Disinfectant spilt while a robot is being filled must not reach its electronics. A tray under the tank catches it and leads it away. The tank's foot is 260 × 150 mm with 55 mm corners and stands in the tray with 15 litres in it.

With the tank's centre on the steel deck as datum, M4 threads in the deck lie at (−139, 0) and (139, −20), and a 24 mm opening at (139, 0) lets a drain fitting with an M12 thread through. A hose from above ends at (139, 20), about 15 mm over the tray's floor. The electronics rack begins at y −92, posts stand at y 85, and screw heads lie at x ±166. Two rivet bushes at (71, −85) and (85, −85), 8 mm across, stand 3.2 mm over the deck. The liquid is hypochlorous acid solution. One goes into each of 300 robots a year.

The liquid attacks bare steel, so the tray is ABS, vacuum formed upside down from 3 mm sheet in one piece without seams. Its walls lean by 3 degrees to leave the tool.

At the rim it is 313 × 167 mm, which as drawn is 1.5 mm clear of the posts. It is 30 mm high. Its front wall reaches over the two rivet bushes, and only the 8 mm rounding of its lower edge clears them, by 0.2 mm. So the tray is pushed back as far as its screw holes allow, 0.25 mm, before the screws are tightened; the posts are then still 1.25 mm away. Inside, the floor leaves about 4 mm in front of and behind the tank and 22 at each end. The ends are where the drain, the screws and the incoming hose find room. Around the tank the tray holds about 0.28 litre, which only has to bridge the time until it drains.

The tank's weight passes straight through the flat floor into the deck, so the 3 mm sheet isn't bent by it. The drain hole is 12.2 mm. The two screw holes are 4.5 mm and need sealing washers, as they lie in the wet floor.

The part in CadQuery (millimetres):

```python
"""Drip tray."""

import math
import cadquery as cq

WALL = 3  # formed ABS
TRAY = (304, 158)
TRAY_H = 30
TRAY_HOLES = [(-139, 0), (139, -20)]
TRAY_DRAIN = (139, 0)
BULKHEAD_HOLE = 12.2
CLEAR = {3: 3.4, 4: 4.5, 5: 5.5, 6: 6.6}  # clearance holes


def rounded(size, corner, less):
    return (
        cq.Sketch()
        .rect(size[0] - 2 * less, size[1] - 2 * less)
        .vertices()
        .fillet(corner - less)
    )


def tub(size, corner, height, edge, inset):
    """A rounded box, of that size at its open top, that narrows by 3 degrees toward its floor."""
    lean = math.tan(math.radians(3))
    floor = rounded(size, corner, inset + lean * (height - inset))
    rim = rounded(size, corner, inset)
    return (
        cq.Workplane("XY")
        .placeSketch(
            floor.moved(cq.Location(cq.Vector(0, 0, inset))),
            rim.moved(cq.Location(cq.Vector(0, 0, height))),
        )
        .loft(ruled=True)
        .faces("<Z")
        .edges()
        .fillet(edge - inset)
    )


def tray_body(inset):
    return tub((TRAY[0] + 9, TRAY[1] + 9), 52, TRAY_H, 8, inset)


tray = (
    tray_body(0)
    .cut(tray_body(WALL))
    .copyWorkplane(cq.Workplane("XY", origin=(0, 0, WALL)))
    .pushPoints(TRAY_HOLES)
    .hole(CLEAR[4])
    .pushPoints([TRAY_DRAIN])
    .hole(BULKHEAD_HOLE)
)

result = tray
```
